- Middle casing of a high-vacuum pump; it carries the spindle, a drag stator and the housing. 1,000 a year.
- Heights are from its underside.
- Spindle: a 104 flange bears on the underside, with an 83.93 register 4 high and six M4 screws on a 94 circle. A 70 barrel rises through the middle.
- Drag stator: hangs from the top end at 80 down to 36; locating land 115.93. A sleeve on the spindle's rotor runs 0.4 clear inside it.
- Housing: 132 bore from 74 to 81.5, end face at 72, six M5 screws on a 144 circle. It must seal without touching endwise.
- Bottom section: O-ring 104 × 2 on the underside, four M5 on a 136 circle.
- Outlet stub, square to a face 72 from the axis and 25 up: nose 18.8, collar 29.8 × 3, O-ring 19 × 2, three M4 on a 38 circle.
- Cooler: flat with two M4, 30 apart.
- Vacuum inside, air outside; it also sheds the spindle's heat.

Spindle and drag stator must share one axis, because a rotor sleeve runs between them with little clearance. I turn the base from pore-free 6061 billet, with the 84 register, 116 bore and 131.92 spigot in one chucking.

- The spigot carries a radial O-ring groove, 127.4 at its root. A 3 mm cord in the 2.3 mm left is squeezed 23%, wherever the housing settles endwise.
- The shoulder stops at 70.5, 1.5 below the housing, so the screws clamp only the stator stack.
- A 13 mm floor takes blind M4 threads for the spindle.
- Above the floor, up to the drag stator, the bore leaves a ring chamber 23 high. The 19 mm outlet hole opens wholly into it.
- The stub's recess is stepped: its collar lands on metal and the O-ring gets 1.5 mm.
- Ribs turned into the outside add cooling surface. Two milled flats take cooler and stub.

The part in CadQuery (millimetres):

```python
"""Base."""

from math import cos, radians, sin
import cadquery as cq

PITCH = {4: 0.7, 5: 0.8}  # metric coarse threads
TAP = {"cooler": 7, "port": 9.5, "casing": 10, "column": 7.5}  # thread depths
SLIP = 0.04
PLAY = 0.2
EDGE = 0.5
SEAL_W = 2.7
SEAL_H = 1.5
BODY_D, JOINT_EDGE = 155, 1.5
RIB_PITCH, RIB_R, RIB_DEPTH = 9, 2.5, 1.8
BASE_RIBS = [8.5 + RIB_PITCH * k for k in range(7)]
HOUSING_CIRCLE = 144
HOUSING_BOLTS = (HOUSING_CIRCLE / 2, 0, 360, 6)
BASE_H = 70.5
FLAT_H = 54
COOLER_FLAT, COOLER_HOLES, COOLER_SINK = 69.5, (10.5, 40.5), 5
SPIGOT_D, SPIGOT_H, BASE_BORE, BASE_FLOOR = 132, 9.5, 116, 13
GLAND_D = 127.4
GLAND_W = 3.8
GLAND_UP = 3.7
PORT_ANGLE, PORT_FLAT, PORT_UP = -15, 72, 25
PORT_D = 19
COLLAR_D = 30
COLLAR_H = 3
PORT_BOLTS = (38 / 2, 180, 360, 3)
FOOT_BOLTS = (136 / 2, 45, 360, 4)
COLUMN_D = 70
REGISTER_D = 84
COLUMN_BOLTS = (94 / 2, 0, 360, 6)


def polar(r, angle, z=0):
    return r * cos(radians(angle)), r * sin(radians(angle)), z


def side(angle, r, z):
    """A face that looks away from the pump's axis, with its y upward."""
    return cq.Workplane(cq.Plane(polar(r, angle, z), polar(1, angle + 90), polar(1, angle)))


PORT_FACE = side(PORT_ANGLE, PORT_FLAT, PORT_UP)
UNDERSIDE = cq.Plane((0, 0, 0), (1, 0, 0), (0, 0, -1))


def half_section(*corners):
    """The outline of a turned piece, as (diameter, height)."""
    return cq.Workplane("XZ").polyline([(d / 2, z) for d, z in corners]).close()


def rib_grooves(heights):
    return (
        cq.Workplane("XZ")
        .pushPoints([(BODY_D / 2 - RIB_DEPTH + RIB_R, z) for z in heights])
        .circle(RIB_R)
        .revolve(360, (0, 0, 0), (0, 1, 0))
    )


def tapped(places, size, depth):
    thread = places.circle(size / 2).extrude(-depth)
    drill = places.circle((size - PITCH[size]) / 2).extrude(-(depth + 2 * PITCH[size]))
    return thread.union(drill)


top, spigot, gland = BASE_H + SPIGOT_H, SPIGOT_D - 2 * SLIP, BASE_H + GLAND_UP
base = half_section(
    (REGISTER_D + 2 * EDGE, 0), (BODY_D - 2 * JOINT_EDGE, 0), (BODY_D, JOINT_EDGE),
    (BODY_D, BASE_H - JOINT_EDGE), (BODY_D - 2 * JOINT_EDGE, BASE_H), (spigot, BASE_H),
    (spigot, gland), (GLAND_D, gland), (GLAND_D, gland + GLAND_W), (spigot, gland + GLAND_W),
    (spigot, top - EDGE), (spigot - 2 * EDGE, top), (BASE_BORE + 2 * EDGE, top), (BASE_BORE, top - EDGE),
    (BASE_BORE, BASE_FLOOR), (REGISTER_D, BASE_FLOOR), (REGISTER_D, EDGE),
).revolve(360, (0, 0, 0), (0, 1, 0))
base = base.cut(rib_grooves(BASE_RIBS))

for angle, flat in ((-90, COOLER_FLAT), (PORT_ANGLE, PORT_FLAT)):
    base = base.cut(side(angle, flat, FLAT_H / 2).rect(BODY_D / 2, FLAT_H).extrude(BODY_D / 2))

cooler_places = [(0, z) for z in COOLER_HOLES]
base = (
    base.cut(tapped(side(-90, COOLER_FLAT, 0).pushPoints(cooler_places), 4, TAP["cooler"]))
    .copyWorkplane(side(-90, COOLER_FLAT, 0))
    .pushPoints(cooler_places)
    .cskHole(4, COOLER_SINK, 90, TAP["cooler"])
)

for diameter, depth in (
    (PORT_D, PORT_FLAT - COLUMN_D / 2),
    (COLLAR_D, COLLAR_H),
    (PORT_D - PLAY + 2 * SEAL_W, COLLAR_H + SEAL_H),
):
    base = base.copyWorkplane(PORT_FACE).pushPoints([(0, 0)]).hole(diameter, depth)

base = (
    base.cut(tapped(PORT_FACE.polarArray(*PORT_BOLTS), 4, TAP["port"]))
    .cut(tapped(cq.Workplane("XY", origin=(0, 0, BASE_H)).polarArray(*HOUSING_BOLTS), 5, TAP["casing"]))
    .cut(tapped(cq.Workplane(UNDERSIDE).polarArray(*FOOT_BOLTS), 5, TAP["casing"]))
    .cut(tapped(cq.Workplane(UNDERSIDE).polarArray(*COLUMN_BOLTS), 4, TAP["column"]))
)

result = base
```
